One wheel has to serve three stages of a miniature servo's gear train, so we need 9,000 a year.

In each stage it is driven by a pinion of 7 teeth, module 0.3, 20° pressure angle, profile shift +0.5, on centres of 4.35 mm. It turns in a bay 7.1 mm across. The next wheel overlaps it and starts 1.0 mm further along the axis, measured from rear face to rear face; they must stay 0.1 mm apart with float and rock.

The wheel passes its torque to a pinion of its own, coaxial with it. That pinion's seven teeth have the same form as the driver's and are ground down to stubs 2.215 mm across where the wheel sits. Worst torque is 76 N·mm, at stall in the slowest stage; the fastest stage runs at 13,700 rpm. Greased.

The centres leave 22 teeth for the wheel, with a profile shift of -0.5 to suit the pinion. That makes it 6.9 mm across, with 0.1 mm of room all round in its bay. A face of 0.7 mm leaves 0.3 mm to the next wheel. At the worst torque the teeth carry 76 / 3.3 = 23 N.

The joint with the pinion is the hard part. Hardening can move a bore this small by as much as any light press, so friction can't be trusted. The bore is therefore toothed. At 2.2 mm it grips the tips of the stubs by 0.015 mm, which centres the wheel. Seven inner teeth, 0.15 mm high, stand between the stubs and carry the torque, at about 130 MPa if all share; the lead-in leaves them 0.55 mm long on average. Their flanks have 0.05 mm of play, for retaining compound to fill.

It is turned from 16MnCr5, broached, hobbed, case-hardened and ground. A lead-in on one face guides it onto the stubs.

The part in CadQuery (millimetres):

```python
"""Fast wheel."""

from math import acos, cos, pi, radians, sin, tan
import cadquery as cq

MODULE = 0.3
WHEEL_TEETH = 22
PINION_TEETH = 7
PRESSURE_ANGLE, SHIFT, TOPPING, BACKLASH = 20, 0.5, 0.05, 0.02  # pinions are shifted out and topped, wheels shifted in
FAST_FACE = 0.7
FAST_BORE = 2.2
LEAD_IN = 0.08
HUB_TOOTH_HIGH, HUB_TOOTH_PLAY = 0.15, 0.05  # teeth in the wheel's bore stand between the stubs and carry the torque


def polar(r, angle):
    return r * cos(angle), r * sin(angle)


def tip_d(teeth, shift):
    return MODULE * (teeth + 2 + 2 * shift) - (2 * TOPPING if shift > 0 else 0)


def involute(module, teeth, shift, angle, thinned, root_d, outside_d):
    """A toothed outline with one tooth on +x. Where the gap runs deep under the base circle, its root is fully rounded."""
    pitch, angle, root, tip = module * teeth / 2, radians(angle), root_d / 2, outside_d / 2
    base, step = pitch * cos(angle), 2 * pi / teeth
    start = max(base, root)
    middle = (start + tip) / 2

    def half(r):
        lean = acos(min(base / r, 1))
        return (module * (pi / 2 + 2 * shift * tan(angle)) - thinned) / (2 * pitch) + tan(angle) - angle - tan(lean) + lean

    rounded = root / (1 - sin(step / 2 - half(start)))
    foot = rounded if rounded < start else root
    outline = cq.Workplane("XY").moveTo(*polar(foot, -half(start)))
    for a in (k * step for k in range(teeth)):
        if root < start:
            outline = outline.lineTo(*polar(start, a - half(start)))
        outline = (
            outline
            .threePointArc(polar(middle, a - half(middle)), polar(tip, a - half(tip)))
            .threePointArc(polar(tip, a), polar(tip, a + half(tip)))
            .threePointArc(polar(middle, a + half(middle)), polar(start, a + half(start)))
        )
        if root < start:
            outline = outline.lineTo(*polar(foot, a + half(start)))
        outline = outline.threePointArc(polar(root, a + step / 2), polar(foot, a + step - half(start)))
    return outline.close()


def gear_outline(teeth, shift):
    return involute(MODULE, teeth, shift, PRESSURE_ANGLE, BACKLASH, MODULE * (teeth + 2 * shift - 2.5), tip_d(teeth, shift))


def hub_outline(pinion_teeth, bore):
    """The toothed bore of a wheel, which takes the stubs of its pinion."""
    return involute(MODULE, pinion_teeth, SHIFT, PRESSURE_ANGLE, BACKLASH - HUB_TOOTH_PLAY, bore - 2 * HUB_TOOTH_HIGH, bore)


face = FAST_FACE
bore = FAST_BORE
pinion_teeth = PINION_TEETH

result = (
    gear_outline(WHEEL_TEETH, -SHIFT)
    .extrude(face)
    .faces(">Z")
    .workplane(origin=(0, 0, face))
    .cskHole(bore - 2 * HUB_TOOTH_HIGH, bore + 2 * LEAD_IN, 90)
    .cut(hub_outline(pinion_teeth, bore).extrude(face))
)
```
